- Top skin of a survey quadcopter's box frame; the lower skin's middle lies 25 mm below. 60 a year.
- Datum: centre line x = 0, nose toward -y. All points are mirrored.
- M3 into arm clamps: (33.4, -194.8), (73.9, -180.2), (31.9, 89.4), (74.9, 90.3).
- A hex key must reach clamp screws at (42.2, -169.3), (65.1, -205.7), (49.3, 68.7), (57.6, 110.9).
- M3 at x = 50.5: y = -156, -132, -88, -20, 43, 51.5. M3 at x = 4: y = -156, 43.
- Flight controller: M3, 45 mm square about y = -50. Radio, 4 W of heat: M3 at (24, 63). Receiver mast: 2.2 mm screws at (12, -128).
- Leads rise near y = -95 and y = 0.
- Side covers stand at x = 54.8, nose and tail covers at y = -195.8 and y = 94.8. Sleeves round the arms are 33.4 mm wide inside.
- Load: 18 N up at x = 289 and at x = 244, each side.
- No carbon sheet.

The plate works as one flange of a box, so it needs stiffness in its own plane and little thickness. Two rotors on a side bring 18 x (0.289 + 0.244) = 9.6 N m to the centre line, or 384 N over the 25 mm between the skins. Three windows take 96 mm of the 290 mm there, and 1 mm of metal over the remaining 194 mm sees 2 MPa on average. That leaves room for windows where leads and plugs must pass.

I cut it by laser from 1 mm 7075-T6, which is strong round the screw holes and spreads the radio's heat. Four ears, 33 mm wide, reach out over the arm clamps and fit inside the sleeves. Slots beside the ears let the sleeves' walls pass. Window corners have a 7.5 mm radius, to spare leads and keep stress low. The laser leaves the edges sharp, though, and they can cut a hand or chafe through a lead. So outline and windows are broken by 0.25 mm on both faces once the plate is cut, which leaves 0.5 mm of the edge flat. Clamp screws that are driven from above get 3 mm key holes.

The part in CadQuery (millimetres):

```python
"""Upper plate."""

import cadquery as cq

GAP = 0.2  # between printed faces
M3_CLEAR = 3.4
SMALL_CLEAR = 2.4
FRONT_ARM, REAR_ARM = (-169, 19, 306), (45, 40, 319)  # y where the axis meets the middle, sweep, reach
CLAMP_W = 33
CLAMP_H = 12
CLAMP_PITCH = 27
ROOT_CLAMPS = (-266, -232.5)
KEY_HOLE = 3
SLEEVE_X = (-271, -220)
SLEEVE_END = 8
PLATE_T, PLATE_INSET, PLATE_R, EAR_SLOT, WINDOW_R = 1, 1.5, 1.75, 4, 7.5
PLATE_BREAK = 0.25  # outline and windows are broken on both faces, for hands and leads
DECK = CLAMP_H + PLATE_T
CANOPY = [(DECK, -197, 31, -165, 56, 61, 26, 96, 3), (26, -193, 29, -161, 54, 58, 25, 93, 6), (39, -183, 27, -150, 48, 47, 23, 81, 10),
          (52, -169, 26, -138, 41, 20, 20, 52, 14), (60, -154, 23, -128, 32, -20, 14, 6, 16)]
NOSE_Y, HULL_W, TAIL_W, TAIL_Y = [CANOPY[0][k] for k in (1, 4, 6, 7)]
POST_X, CANOPY_POSTS, GEAR_PITCH = 50.5, (-132, 51.5), 68
BULKHEADS = (-156, 43)
BULKHEAD_SCREWS = (4, 43)
UPPER_WINDOWS = [(0, -100, 44, 26), (0, -55, 26, 30), (0, 4, 56, 40)]  # the avionics' leads come up through them
LEG_Y = -54
SOCKET_SCREWS = [(POST_X, s * GEAR_PITCH / 2) for s in (-1, 1)]
GEAR_POSTS = [LEG_Y + y for _, y in SOCKET_SCREWS]
SPAR_POSTS = sorted([*BULKHEADS, *GEAR_POSTS, CANOPY_POSTS[0]])
BOARD_SQUARE = 45
PILOT_Y = -50
RECEIVER_Y = -128
MAST_PITCH = 24
RADIO_Y = 63
RADIO_PITCH = 48
TIPS = [cq.Location((0, y, 0), (0, 0, angle)) * cq.Location((reach, 0, 0)) for (y, _, reach), angle in
        ((FRONT_ARM, 180 + FRONT_ARM[1]), (FRONT_ARM, -FRONT_ARM[1]), (REAR_ARM, REAR_ARM[1]), (REAR_ARM, 180 - REAR_ARM[1]))]


def at(place, x=0, y=0, z=0):
    """A point of that place, in the frame that the place lies in."""
    return (place * cq.Location((x, y, z))).toTuple()[0]


def square(side, y=0):
    return [(i * side / 2, y + j * side / 2) for i in (-1, 1) for j in (-1, 1)]


def both(points):
    """The points, and their mirror images across the middle."""
    return [(s * x, y) for s in (1, -1) for x, y in points]


def closed(half):
    """The outline of which this is the +x half."""
    return half + [(-x, y) for x, y in reversed(half)]


def plate_outline(ear_end):
    """Half of a centre plate: nose, front ear, flank, rear ear, tail."""
    root, w, edge = SLEEVE_X[0] - PLATE_INSET, CLAMP_W / 2, HULL_W - PLATE_INSET
    front, rear = [lambda x, y, tip=tip: at(tip, x, y)[:2] for tip in TIPS[1:3]]
    to_edge = lambda ear, y: ear(root + (edge - ear(root, y)[0]) / (ear(root + 1, y)[0] - ear(root, y)[0]), y)
    corner = to_edge(front, w + EAR_SLOT)
    return [(front(root, -w)[0] - EAR_SLOT, NOSE_Y + PLATE_INSET), front(root, -w), front(ear_end, -w), front(ear_end, w), front(root - PLATE_R, w), front(root - PLATE_R, w + EAR_SLOT), (corner[0] - 4, corner[1] + 1.5), (edge, corner[1] + 6),
            (edge, rear(root, -w - EAR_SLOT)[1] - 2), rear(root - 2 * PLATE_R, -w), rear(ear_end, -w), rear(ear_end, w), rear(root, w), (TAIL_W - 2 * EAR_SLOT, TAIL_Y - PLATE_INSET)]


ROOT_PLACES = [tip * cq.Location((x, 0, 0), (0, 0, 180 * ((j + k) % 2))) for k, tip in enumerate(TIPS) for j, x in enumerate(ROOT_CLAMPS)]
LOWER_CLAMP_HOLES, UPPER_CLAMP_HOLES = [[at(place, 0, s * CLAMP_PITCH / 2)[:2] for place in ROOT_PLACES] for s in (-1, 1)]
END_POSTS = both([(POST_X, y) for y in CANOPY_POSTS])
UPPER_FRAME_SCREWS = both([(POST_X, y) for y in SPAR_POSTS if y not in CANOPY_POSTS]) + both([(BULKHEAD_SCREWS[0], y) for y in BULKHEADS])
MAST_SCREWS = both([(MAST_PITCH / 2, RECEIVER_Y)])
RADIO_SCREWS = both([(RADIO_PITCH / 2, RADIO_Y)])
UPPER_HOLES = {M3_CLEAR: UPPER_CLAMP_HOLES + UPPER_FRAME_SCREWS + END_POSTS + square(BOARD_SQUARE, PILOT_Y) + RADIO_SCREWS, SMALL_CLEAR: MAST_SCREWS, KEY_HOLE: LOWER_CLAMP_HOLES}
# Without the first point, which lies 0.008 off the straight nose and would leave a sliver in the broken edge
points = closed(plate_outline(SLEEVE_X[1] - SLEEVE_END - GAP)[1:])
edge = cq.Sketch().polygon([*points, points[0]]).vertices().fillet(PLATE_R)

p = cq.Workplane("XY").placeSketch(edge).extrude(PLATE_T)
for x, y, width, length in UPPER_WINDOWS:
    p = p.cut(cq.Workplane("XY", origin=(x, y, 0)).rect(width, length).extrude(PLATE_T).edges("|Z").fillet(WINDOW_R))

# lower and upper; the screw holes come after, and stay plain
for face in ("<Z", ">Z"):
    p = p.faces(face).edges().chamfer(PLATE_BREAK)
for d, centres in UPPER_HOLES.items():
    p = p.cut(cq.Workplane("XY").pushPoints(centres).circle(d / 2).extrude(PLATE_T))

result = p
```
